Two wire harnesses, each 4 mm thick, need a guide to be tied to, deep in a vacuum chamber. A post already carries them part of the way. Your rod carries them on.

Datum is the post's end face, on its axis. The post has a socket there, 8.02 mm in diameter and 14 mm deep, and beyond it an M5 thread with 10 mm of depth. A hole in the post's side lets the air out from behind the thread. The harnesses are tied at 27 mm and 94 mm from the face and leave the rod near 117 mm. Ties are 2.5 mm wide. The load is the harnesses' own weight, under 1 N, plus knocks during service. The rod must come off with a spanner, without disturbing the post. Wires must not be cut by any edge. Quantity: 40 a year.

Bright 303 bar already has the diameter and surface that are wanted, so the rod stays at its drawn 8 mm and only its ends and two flats are worked.

It is 131 mm long plus the thread. The first 14 mm sit in the post's socket with 0.02 mm of play. A knock at the free end is then taken by the full 8 mm section against the socket's wall. Without that length, the thin M5 stud would carry the bending. The stud is 8 mm long, with a relief at its shoulder, and only pulls the rod home.

Two flats, 7 mm apart and 9 mm long with their sloping ends, take a spanner. They are centred 101 mm from the post's face, so they start just past the outer tie, which keeps its grip on round bar. The harnesses still pass this place, and the thread decides which way round the flats stop. Square ends would leave edges up to 0.5 mm high, which could cut the wires, so each flat slopes up to the round bar at 30° at both ends. That leaves the spanner 7.3 mm of full flat. All the flats' edges are then rounded to 0.3 mm with emery cloth before the rod is fitted. The free end has a 1.5 mm chamfer where the wires leave.

CAD program (CadQuery, mm):

```python
"""Extension rod.

z = 0 is the shoulder at the bottom of the post's socket, 14 mm inside the post's end face; +z runs to the free end.
"""

import math
import cadquery as cq

SIDES = (-1, 1)
PITCH = {2: 0.4, 3: 0.5, 4: 0.7, 5: 0.8, 6: 1, 8: 1.25}
ROD_D, ROD_L = 8, 117
ROD_THREAD = 5
ROD_STUD = 8
ROD_PILOT = 14
ROD_FLATS = (7, 115)
FLAT_L = 9  # with the sloping ends
FLAT_SLOPE = 30  # degrees


def spanner_flats(across, z, d):
    """Their ends slope up to the round bar, to spare the wires. The edges are rounded to 0.3 by hand, which is too little to draw."""
    floor, top = (FLAT_L / 2 + (x - d / 2) / math.tan(math.radians(FLAT_SLOPE)) for x in (across / 2, d))
    flats = cq.Workplane("XZ")
    for s in SIDES:
        flats = flats.polyline(
            [(s * across / 2, z - floor), (s * across / 2, z + floor), (s * d, z + top), (s * d, z - top)]
        ).close()
    return flats.extrude(d, both=True)


def stud(thread, length):
    """A threaded stud with its relief, from its tip to a shoulder at z = 0."""
    root, relief = thread / 2 - 0.75 * PITCH[thread], 2 * PITCH[thread]
    return (
        cq.Workplane("XY", origin=(0, 0, -length))
        .circle(thread / 2)
        .extrude(length - relief)
        .faces("<Z")
        .edges()
        .chamfer(0.7 * PITCH[thread])
        .union(cq.Workplane("XY").circle(root).extrude(-relief))
    )


rod = (
    cq.Workplane("XY")
    .circle(ROD_D / 2)
    .extrude(ROD_PILOT + ROD_L)
    .faces("<Z")
    .edges()
    .chamfer(0.6)
    .faces(">Z")
    .edges()
    .chamfer(1.5)
    .union(stud(ROD_THREAD, ROD_STUD))
    .cut(spanner_flats(*ROD_FLATS, ROD_D))
)

result = rod
```
